- Moves the air in a 92 mm fan, at up to 3,800 rpm.
- Datum: centre of the fan's rear face; air flows towards it.
- Motor cup: 32 mm diameter, with its flat front 22 mm forward of the datum. A central step, 19.8 mm across, stands 1 mm higher. The impeller must be held on the cup and centred by it.
- Housing: throat radius 43.8 mm at its narrowest; struts reach 4 mm forward; the front face is at 25 mm.
- Runs continuously in warm air and must not feed a flame.
- To be balanced after fitting.
- 50,000 a year.

A two-part mould without slides keeps this cheap, and that governs the blades. Seven of them sit 51.4° apart, and each covers 45° seen along the axis. A gap remains between neighbours, so core and cavity can meet there.

The blades reach a radius of 43 mm, which leaves 0.8 mm to the throat. They are swept about 32° from root to tip and thin towards the tip.

The hub is pressed on the cup with 0.1 mm of interference over the front 8 mm; behind that the bore is relieved. The strain is 0.1 / 32 = 0.3 %, or about 30 MPa in glass-filled PBT, well within its strength. The grade must be a V-0 one, as plain PBT burns. The press alone won't hold for good: in warm air the PBT creeps, and across its fibres it can widen by some 0.00006 per K more than the steel, which over 40 K takes 32 × 40 × 0.00006 = 0.08 mm of the 0.1 mm. So retaining compound goes on the seat before pressing. A 20 mm eye clears the cup's step, and the hub's face ends 1.4 mm inside the housing.

Three pin gates, evenly spaced, fill the hub symmetrically, and each leaves its stub in a shallow pit.

The part in FreeCAD (millimetres):

```python
"""Impeller."""

from math import acos, atan2, cos, degrees, radians, sin, tan
import FreeCAD as App
import Part
from FreeCAD import Vector

FAN_T = 25
DRAFT = 1
BLADES, BLADE_R, BLADE_PHASE, BLADE_SWEEP, BLADE_TWIST = 7, 43, 19, 35, 45
BLADE_LEVELS = (21.5, 17.6, 12.7, 6.5)  # from the leading to the trailing edge
BLADE_ROOT_ARC, BLADE_TIP_ARC = 8, 4.5  # thickness, in degrees
HUB_R, HUB_WALL, HUB_EYE_D = 18, 1.6, 20
PITS, PIT_D, PIT_R, PIT_DEPTH, PIT_PHASE, GATE_D = 3, 2.4, 13, 0.3, 60, 1.2  # each holds the stub of a pin gate
CUP_D, CUP_TOP, CUP_FIT, CUP_SEAT_L, CUP_RELIEF = 32, 22, 0.1, 8, 0.3  # the rotor cup is pressed into a seat that centres the hub

ORIGIN, AXIS = Vector(0, 0, 0), Vector(0, 0, 1)


def polar(r, angle, z=0):
    return Vector(r * cos(radians(angle)), r * sin(radians(angle)), z)


def arc_wire(*arcs):
    """A wire from arcs, each given by three points."""
    return Part.Wire([Part.Arc(*points).toShape() for points in arcs])


def swept_line(turn):
    """Three points of a blade's line from root to tip, turned by a root and a tip angle."""
    inner, outer = HUB_R - 1, BLADE_R + 1
    return [polar(inner + (outer - inner) * f, BLADE_SWEEP * (f - 1) + turn[0] + (turn[1] - turn[0]) * f) for f in (0, 0.5, 1)]


def blade_band(back, ahead):
    """The outline between two swept lines."""
    a, b = swept_line(back), swept_line(ahead)
    tip = polar(BLADE_R + 1, (back[1] + ahead[1]) / 2)
    root = polar(HUB_R - 1, (back[0] + ahead[0]) / 2 - BLADE_SWEEP)
    return arc_wire((a[0], a[1], a[2]), (a[2], tip, b[2]), (b[2], b[1], b[0]), (b[0], root, a[0]))


def tip_round(line, r, side):
    """Three points of the rounding from a swept line to the tip circle, outside (1) or inside (-1) the line's curve."""
    curve = Part.Circle(*line)
    c, reach = curve.Center, BLADE_R - r
    apart = acos((reach**2 + c.Length**2 - (curve.Radius + side * r) ** 2) / (2 * reach * c.Length))
    angle = degrees(atan2(c.y, c.x) - apart)
    centre = polar(reach, angle)
    start = c + (centre - c).normalize() * curve.Radius
    end = polar(BLADE_R, angle)
    middle = centre + (start + end - centre * 2).normalize() * r
    return start, middle, end


def blade_plan():
    """The blade's plan, with rounded tip corners."""
    a, b = swept_line((-BLADE_TWIST, -BLADE_TWIST)), swept_line((0, 0))
    p, q = tip_round(a, 2, -1), tip_round(b, 2, 1)
    tip = polar(BLADE_R, -BLADE_TWIST / 2)
    root = polar(HUB_R - 1, -BLADE_TWIST / 2 - BLADE_SWEEP)
    outline = arc_wire(
        (a[0], a[1], p[0]),
        p,
        (p[2], tip, q[2]),
        (q[2], q[1], q[0]),
        (q[0], b[1], b[0]),
        (b[0], root, a[0]),
    )
    return Part.Face(outline).extrude(Vector(0, 0, FAN_T)).cut(Part.makeCylinder(HUB_R - 0.6, FAN_T))


def blade_body(back, ahead):
    """A band that screws down from the leading to the trailing edge, trimmed to the blade's plan."""
    step = BLADE_TWIST / (len(BLADE_LEVELS) - 1)
    band = blade_band(back, ahead)
    sections = [band.rotated(ORIGIN, AXIS, -k * step).translated(Vector(0, 0, z)) for k, z in enumerate(BLADE_LEVELS)]
    body = Part.makeLoft(sections, True, False, False, 8)
    return body.common(blade_plan())


def blade_shadow():
    """All that lies behind a blade's middle surface."""
    return blade_body((0, 0), (BLADE_TWIST + 5, BLADE_TWIST + 5))


def rims(shape, r, z):
    """The circular edges of radius r at height z."""
    return [
        e
        for e in shape.Edges
        if isinstance(e.Curve, Part.Circle) and abs(e.Curve.Radius - r) < 1e-5 and abs(e.Curve.Center.z - z) < 1e-5
    ]


back, face, bore = BLADE_LEVELS[-1], CUP_TOP + HUB_WALL, (CUP_D - CUP_FIT) / 2
lean = (face - back) * tan(radians(DRAFT))
# behind each blade the hub is drafted the other way
relief = blade_shadow().cut(Part.makeCone(HUB_R - lean, HUB_R, face - back, Vector(0, 0, back)))
blade = blade_body((-BLADE_ROOT_ARC / 2, -BLADE_TIP_ARC / 2), (BLADE_ROOT_ARC / 2, BLADE_TIP_ARC / 2))

profile = [(bore + CUP_RELIEF + lean / 2, back), (HUB_R + lean, back), (HUB_R, face), (HUB_EYE_D / 2, face), (HUB_EYE_D / 2, CUP_TOP),
           (bore, CUP_TOP), (bore, CUP_TOP - CUP_SEAT_L), (bore + CUP_RELIEF, CUP_TOP - CUP_SEAT_L - 1)]
points = [Vector(x, 0, z) for x, z in profile]
impeller = Part.Face(Part.makePolygon(points + points[:1])).revolve(ORIGIN, AXIS, 360)
impeller = impeller.makeFillet(2, rims(impeller, HUB_R, face))
impeller = impeller.makeFillet(0.6, rims(impeller, bore, CUP_TOP))

turns = [BLADE_PHASE + i * 360 / BLADES for i in range(BLADES)]
for turn in turns:
    impeller = impeller.cut(relief.rotated(ORIGIN, AXIS, turn))
for turn in turns:
    impeller = impeller.fuse(blade.rotated(ORIGIN, AXIS, turn))

for i in range(PITS):
    floor = polar(PIT_R, PIT_PHASE + i * 360 / PITS, face - PIT_DEPTH)
    pit = Part.makeCylinder(PIT_D / 2, PIT_DEPTH, floor).cut(Part.makeCylinder(GATE_D / 2, PIT_DEPTH, floor))
    impeller = impeller.cut(pit)

result = impeller.removeSplitter()
Part.show(result)
```
